Three posts hold an electromagnetic brake together and set its air gap; 30,000 are needed a year. Each stands between the magnet body, which has a 3.8 mm hole 2.9 mm deep, and a 2 mm steel plate with a 3.8 mm through hole that must lie flat on a wall behind. Between body and plate go a 2.5 mm friction disc, a 2.5 mm steel armature and a gap of 0.2 mm. The armature slides along the posts in notches 5.1 mm wide and leans on them with about 9 N each when the brake holds. Before mounting, the posts alone resist springs of 80 N in all; afterwards an M2.5 screw runs through each one.

The gap is the length that matters, so the post is a stepped sleeve whose two shoulders are 2.5 + 2.5 + 0.2 = 5.2 mm apart. It is turned, with the second shoulder cut against a stop. Finished posts are graded in steps of 0.02 mm and picked to give the gap.

Brass is not magnetic, so it keeps most of the body's flux from crossing into the armature's edge and dragging on it. It also slides well on steel.

The middle is 5 mm in diameter, 0.05 mm clear of the notch on each side. Both ends are 3.83 mm for a 0.03 mm press in the 3.8 mm holes, which carries about 27 N a post until the screws go in. They are 1.9 mm long, so they stay 0.1 mm below the plate's far face. The 2.7 mm bore passes the screw and leaves a wall of 0.56 mm at the ends.

CAD program (CadQuery, mm):

```python
"""Brake spacer. Its shoulders set the gap; its ends hold body and plate together as one unit."""

import cadquery as cq

DISC_T = 2.5
ARMATURE_T = 2.5
BRAKE_GAP = 0.2
BRAKE_HOLE_D = 2.7
SPACER_D = 5
SPACER_END_D, SPACER_END_L, SPACER_PRESS = 3.8, 1.9, 0.03  # pressed into body and plate
SPACER_L = DISC_T + ARMATURE_T + BRAKE_GAP

end, edge = (SPACER_END_D + SPACER_PRESS) / 2, 0.2

shoulders = cq.Workplane("XY").circle(SPACER_D / 2).extrude(SPACER_L)
spacer = (
    cq.Workplane("XY", origin=(0, 0, -SPACER_END_L))
    .circle(end)
    .extrude(SPACER_L + 2 * SPACER_END_L)
    .edges("%CIRCLE")
    .chamfer(edge)
    .union(shoulders)
    .faces(">Z")
    .workplane(origin=(0, 0, 0))
    .hole(BRAKE_HOLE_D)
)

result = spacer
```
